- Twelve per freezer, 18,000 a year: each holds up one corner of a shelf.
- Hooks into a slotted rail by hand, with gloves, and comes out again to move the shelf.
- Datums: the rail's front face and the slot's bottom edge.
- Slot: 23 mm wide, 5 mm high, in a 1.2 mm face with 10 mm of free depth behind. Slots repeat every 24 mm, so the next one down begins 19 mm below the datum.
- The shelf lies flat on top; its edge is 1.8 mm from the rail's face.
- On front corners a 4 mm stud under the shelf, 14 mm behind the clip's centreline and 12 mm from the rail, must catch the clip if the shelf is pulled forward.
- Load, with 50 kg of racks at the front of a 46 N shelf: (490 + 46) × 310 / 515 / 2 = 161 N down.
- -86 °C; washed with water and 70% ethanol.

At 18,000 a year a die pays, so the clip is blanked from 2 mm strip of 304 and formed on a multi-slide.

It is a hook with a closed front. A tongue stands 10 mm up behind the rail's face. The ledge passes through the slot and reaches 18 mm out under the shelf. The strip then turns down and back to the rail as a heel. Under load the tongue pulls on the rail and the heel pushes, so the clip cannot tip.

The heel meets the rail 15 to 17 mm below the slot's edge, on solid metal 2 mm above the next slot.

For strength I let the ledge take the whole moment at the slot, with the load at its tip: 161 × 18 / (22 × 2² / 6) = 198 MPa, under the 210 MPa proof stress.

The 22 mm width leaves 0.5 mm on each side in the slot, and 1 mm to the shelf's stud. The slot's spare 3 mm of height lets the tongue tilt in.

CAD program (CadQuery, mm):

```python
"""Shelf clip."""

import cadquery as cq

RAIL_T = 1.2
CLIP_W = 22
CLIP_T = 2
CLIP_REACH = 18
CLIP_HEEL = 15  # below the ledge; the whole heel bears on the rail, above the next slot

# sheet bent at a radius of one thickness
r = CLIP_T
outer = r + CLIP_T

# the tongue stands behind the rail, the ledge carries the shelf, the heel bears on the rail's face
y = RAIL_T + CLIP_T
bend_y = outer - CLIP_REACH
result = (
    cq.Workplane("YZ")
    .workplane(offset=-CLIP_W / 2)
    .moveTo(0, -CLIP_HEEL)
    .hLineTo(bend_y)
    .tangentArcPoint((-r, r))
    .vLineTo(-r)
    .tangentArcPoint((r, r))
    .hLineTo(y - outer)
    .tangentArcPoint((outer, outer))
    .vLineTo(10)
    .hLineTo(RAIL_T)
    .vLineTo(outer)
    .tangentArcPoint((-r, -r))
    .hLineTo(bend_y)
    .tangentArcPoint((-outer, -outer))
    .vLineTo(r - CLIP_HEEL)
    .tangentArcPoint((outer, -outer))
    .hLineTo(0)
    .close()
    .extrude(CLIP_W)
)
```
